Hinge pin for an exoskeleton's ankle, two per machine, 100 a year.

Everything is measured from the fork's centre, along the pin. The foot's rocker, 12 mm wide with a 10 mm bore, sits in the middle and must turn with the pin. Plain bushes with a 10 mm bore lie in the fork on both sides, from 6.1 to 13.1 mm. Outside them the fork's 12 mm holes run on to its faces at 15 mm.

A magnetic angle sensor covers the hole on the outer face. It reads a round magnet, 4 mm across and 2 mm thick, which the pin has to carry at that end, centred. The field must not be disturbed. The pin must not work its way out, even if its hold in the rocker fails.

Take 1.3 kN across the pin, the whole machine and patient on one leg. It acts under the foot, 78 mm to the inner side of the fork's centre. Sweat and wet floors are normal.

The magnet decides the material. A magnetic steel pin would draw its field away from the sensor, so this is 316, which also stands sweat.

Strength is tight. The bushes' middles are 19.2 mm apart, so the offset load presses each with 1.3 x 78 / 19.2 = 5.3 kN, and one with 0.65 kN more. At the rocker's face that is 5,900 N x 3.6 mm on 97 mm³, about 220 MPa. Soft 316 may yield there, so the bar should be cold-drawn and the pin tested. The shank is 9.97 mm, a close fit in rocker and bushes with room for retaining compound.

For security there is a head, 11.6 mm across and 1 mm high. It passes through the fork's 12 mm hole but not the 10 mm bush, and the sensor closes the hole behind it. So the pin is shut in both ways.

It is 29 mm long and ends 0.5 mm inside each face. A pocket 4.1 mm across and 2 mm deep in the head sets the magnet flush. Turning makes all of it on one axis, which keeps the magnet centred.

The model, in build123d:

```python
"""Ankle pin."""

from build123d import *

PILOT = 0.03
LEAD_IN = 0.5
MAGNET = (4, 2)
ANKLE_W = 30
ANKLE_PIN = 10
PIN_HEAD = 11.6, 1
Z = Vector(0, 0, 1)
BELOW = (Align.CENTER, Align.CENTER, Align.MAX)
CUT = Mode.SUBTRACT


def at(point, way=Z, x=None):
    return Plane(point, x_dir=x, z_dir=way).location


def turn(*outline, mode=Mode.ADD):
    """Revolves an outline of (diameter, z) corners about z. A third number chamfers that corner."""
    points = [Vector(p[0] / 2, p[1]) for p in outline]
    broken = []
    for k, (corner, p) in enumerate(zip(outline, points)):
        beside = points[k - 1], points[(k + 1) % len(points)]
        broken += [p + (q - p).normalized() * corner[2] for q in beside] if len(corner) > 2 else [p]
    revolve(Face(Wire.make_polygon([(p.X, 0, p.Y) for p in broken])), Axis.Z, mode=mode)


def drill(d, depth, points, face=Z):
    """Holes that start at the points, in a face that looks along face."""
    with Locations([at(p, face) for p in points]):
        Cylinder(d / 2, depth, align=BELOW, mode=CUT)


end, (head, high) = ANKLE_W / 2 - 0.5, PIN_HEAD
with BuildPart() as pin:
    turn((0, -end), (ANKLE_PIN - PILOT, -end, LEAD_IN), (ANKLE_PIN - PILOT, end - high), (head, end - high), (head, end, 0.2), (0, end))
    drill(MAGNET[0] + 0.1, MAGNET[1], [(0, 0, end)])

result = pin.part
```
